This is the lower half of the elbow that turns a motor's power connector toward the drive end. Origin: middle of the foot on the housing; x rearward, z up.

- Housing: flat 56 mm wide; M4 threads 7.6 deep at (±17, ±17); leads rise through an 18 mm hole at the origin; earth lug at x = 15.5, within 20 mm of the middle.
- Foot gasket: 1 mm rubber, 47 mm square, to be squeezed to 0.8.
- Connector barrel: axis at z = 43, entering at x = -65 with a spigot 42.08 mm across, 11 long, pressed in. Behind it sit an insert's collar, 41.7 across and 3 thick, and an O-ring 36 × 1.5 round the 36 mm insert.
- Cap: joint plane from z = 8 at x = 25.5, rising forward at 42°; M3 screws at x = -1, y = ±21, square to it.
- Top no higher than z = 85.
- Cable pull 200 N; IP65; 3,000 a year.

The piece is hollow, with a side passage and a slanted joint, so I cast it in A356 in a gravity die with a slide for the neck, then machine foot, neck and joint.

The slanted joint opens the pocket above all four foot screws, so they can sit inside the seal, where their holes cannot leak. The foot is 5 mm thick with a 40 × 26 mm window for leads and earth lug. Its gasket lies in a recess 48 mm square and 0.8 mm deep; the rim seats on metal and sets the squeeze.

The neck's seat is 42 mm across and 14 mm deep, for spigot and collar together. Behind it a recess 40.2 mm across and 1.15 mm deep squeezes the O-ring. Inside the pocket a cheek on each side gives the M3 threads their metal.

A 200 N pull at 43 mm height is 8.6 Nm, about 100 N in each rear foot screw, little for an M4.

CAD program (FreeCAD, mm):

```python
"""Elbow base."""

import FreeCAD as App
import Part
from FreeCAD import Vector
from math import radians, sqrt, tan

LEAD_IN = 0.5
CLEARANCE = {2.5: 2.9, 3: 3.4, 4: 4.5, 6: 6.6}
PITCH = {2.5: 0.45, 3: 0.5, 4: 0.7, 6: 1, 10: 1.5}
GLAND = {1.5: (2.1, 1.15), 2: (2.8, 1.5)}  # O-ring cord: width and depth of its recess
GRAVITY_STOCK = 1
CORE_DRAFT = 1.5
GASKET_FITTED = 0.8
ELBOW_W = 51
ELBOW_H = 68
ELBOW_DRAFT = 0.8
HEAD_D, HEAD_FRONT, NECK_FRONT, BARREL_HEIGHT = 49, -46, -65, 43
MITRE_ANGLE, MITRE_HEEL = 42, 8
FOOT_T = 5
FOOT_PITCH = 34
FOOT_SCREW = (4, 12)
FOOT_WINDOW = (40, 26)
RECESS_W, RECESS_R = 48, 6.5  # holds the foot's gasket, so that the rim seats on metal
POCKET_W, CHEEK_Y, CHEEK_FROM, CHEEK_TO = 43, 16, -12, 5
CAP_SCREW = (3, 12)
CAP_SCREW_X = -1
CAP_SCREW_Y = 21
CAP_TAP = 7.2
SEAT_D, BARREL_SPIGOT, INSERT_D, INSERT_HOLE, INSERT_CORD = 42, 11, 36, 36.5, 1.5
INSERT_COLLAR = 3


def four_corners(x, y):
    return [(x, y), (-x, y), (-x, -y), (x, -y)]


def lean(height, angle):
    """What a face gives way over that height at that draft."""
    return height * tan(radians(angle))


def drill_depth(size, tapped):
    """Depth of the full diameter under a blind thread."""
    return tapped + 1.75 * PITCH[size]


FOOT_POINTS = four_corners(FOOT_PITCH / 2, FOOT_PITCH / 2)
CAP_POINTS = [(0, CAP_SCREW_Y), (0, -CAP_SCREW_Y)]
SEAT_DEPTH = BARREL_SPIGOT + INSERT_COLLAR
CAP_SCREW_Z = MITRE_HEEL + lean(ELBOW_W / 2 - CAP_SCREW_X, MITRE_ANGLE)
MITRE = App.Placement(Vector(CAP_SCREW_X, 0, CAP_SCREW_Z), App.Rotation(Vector(0, 1, 0), MITRE_ANGLE))
NECK = Vector(NECK_FRONT, 0, BARREL_HEIGHT)
X_AXIS = Vector(1, 0, 0)
DOWN = Vector(0, 0, -1)


def rounded_rectangle(width, height, radius, z=0):
    """Wire of a rectangle with round corners, centred on the z axis."""
    centres = four_corners(width / 2 - radius, height / 2 - radius)
    arcs = [Part.makeCircle(radius, Vector(x, y, z), Vector(0, 0, 1), 90 * k, 90 * k + 90)
            for k, (x, y) in enumerate(centres)]
    edges = []
    for k, arc in enumerate(arcs):
        before = arcs[k - 1]
        edges.append(Part.makeLine(before.valueAt(before.LastParameter), arc.valueAt(arc.FirstParameter)))
        edges.append(arc)
    return Part.Wire(edges)


def drafted_block(width, height, radius, z, rise, draft):
    """A block from z to z + rise that narrows on the way at that draft."""
    inset = lean(abs(rise), draft)
    return Part.makeLoft([rounded_rectangle(width, height, radius, z),
                          rounded_rectangle(width - 2 * inset, height - 2 * inset, radius - inset, z + rise)],
                         True, True)


def above_mitre(offset=0):
    """All that lies beyond the mitre, or beyond a plane at that offset from it."""
    block = Part.makeBox(200, 200, 200, Vector(-100, -100, offset))
    return block.transformed(MITRE.toMatrix())


def tapped_hole(size, tapped):
    """A blind thread that goes down from z = 0, with its drilled run-out."""
    radius = (size - PITCH[size]) / 2
    depth = drill_depth(size, tapped)
    drill = Part.makeCylinder(radius, depth, Vector(0, 0, 0), DOWN)
    tip = Part.makeCone(radius, 0, lean(radius, 20), Vector(0, 0, -depth), DOWN)
    thread = Part.makeCylinder(size / 2, tapped, Vector(0, 0, 0), DOWN)
    return thread.multiFuse([drill, tip]).removeSplitter()


def elbow_pocket():
    """The room for the leads, with a cheek on each side for the cap's screws."""
    pocket = drafted_block(POCKET_W, POCKET_W, 3, FOOT_T, ELBOW_H, -ELBOW_DRAFT)
    cheek = drafted_block(CHEEK_TO - CHEEK_FROM, POCKET_W + 1, 2, FOOT_T, ELBOW_H, ELBOW_DRAFT)
    x = (CHEEK_FROM + CHEEK_TO) / 2
    y = CHEEK_Y + POCKET_W / 2
    return pocket.cut([cheek.translated(Vector(x, side * y, 0)) for side in (1, -1)])


def elbow_core():
    """The cast passage through the neck."""
    s = GRAVITY_STOCK
    end = 3 - NECK_FRONT - POCKET_W / 2
    seat = Part.makeCone(SEAT_D / 2 - s, SEAT_D / 2 - s - 0.3, SEAT_DEPTH + s, NECK - X_AXIS * (2 * s), X_AXIS)
    passage = Part.makeCone(INSERT_HOLE / 2 + 0.4, INSERT_HOLE / 2 - 0.4, end - SEAT_DEPTH + s,
                            NECK + X_AXIS * (SEAT_DEPTH - s), X_AXIS)
    return seat.fuse(passage)


def foot_window():
    return drafted_block(*FOOT_WINDOW, 10, FOOT_T, -FOOT_T - GRAVITY_STOCK, -2 * CORE_DRAFT)


def head_profile(x, inset=0):
    """Section of the head at x: round below, square with round corners above."""
    r = HEAD_D / 2 + 0.3 - inset
    top = ELBOW_H + 0.3 - inset
    corner = 1.5 - inset
    mid = corner * (1 - sqrt(0.5))
    z = BARREL_HEIGHT
    return Part.Wire([
        Part.Arc(Vector(x, r, z), Vector(x, 0, z - r), Vector(x, -r, z)).toShape(),
        Part.makeLine(Vector(x, -r, z), Vector(x, -r, top - corner)),
        Part.Arc(Vector(x, -r, top - corner), Vector(x, -r + mid, top - mid), Vector(x, -r + corner, top)).toShape(),
        Part.makeLine(Vector(x, -r + corner, top), Vector(x, r - corner, top)),
        Part.Arc(Vector(x, r - corner, top), Vector(x, r - mid, top - mid), Vector(x, r, top - corner)).toShape(),
        Part.makeLine(Vector(x, r, top - corner), Vector(x, r, z)),
    ])


def elbow_base_casting():
    s = GRAVITY_STOCK
    body = drafted_block(ELBOW_W, ELBOW_W, 2, -s, ELBOW_H, ELBOW_DRAFT)
    head_back = 3 - ELBOW_W / 2
    head = Part.makeLoft([head_profile(head_back),
                          head_profile(HEAD_FRONT, lean(head_back - HEAD_FRONT, ELBOW_DRAFT))], True, True)
    length = HEAD_FRONT - NECK_FRONT + s
    barrel = Part.makeCone(HEAD_D / 2 - 0.2, HEAD_D / 2 - 0.2 - lean(length, ELBOW_DRAFT), length,
                           Vector(HEAD_FRONT, 0, BARREL_HEIGHT), Vector(-1, 0, 0))
    casting = body.fuse(head).fuse(barrel).removeSplitter()
    for core in (elbow_pocket(), elbow_core(), foot_window(), above_mitre(s)):
        casting = casting.cut(core)
    return casting


width, depth = GLAND[INSERT_CORD]
base = elbow_base_casting()
base = base.cut(above_mitre())
base = base.common(Part.makeBox(2 * ELBOW_W, 2 * ELBOW_W, 2 * ELBOW_H, Vector(NECK_FRONT, -ELBOW_W, 0)))

base = base.cut(Part.makeCylinder(SEAT_D / 2, SEAT_DEPTH, NECK, X_AXIS))
base = base.cut(Part.makeCone(SEAT_D / 2 + LEAD_IN, SEAT_D / 2, LEAD_IN, NECK, X_AXIS))
base = base.cut(Part.makeCylinder(INSERT_D / 2 + width, SEAT_DEPTH + depth, NECK, X_AXIS))

recess = Part.Face(rounded_rectangle(RECESS_W, RECESS_W, RECESS_R))
base = base.cut(recess.extrude(Vector(0, 0, GASKET_FITTED)))

for x, y in FOOT_POINTS:
    base = base.cut(Part.makeCylinder(CLEARANCE[FOOT_SCREW[0]] / 2, FOOT_T + 1, Vector(x, y, 0)))

for x, y in CAP_POINTS:
    hole = tapped_hole(CAP_SCREW[0], CAP_TAP).translated(Vector(x, y, 0))
    base = base.cut(hole.transformed(MITRE.toMatrix()))

result = base.removeSplitter()
Part.show(result)
```
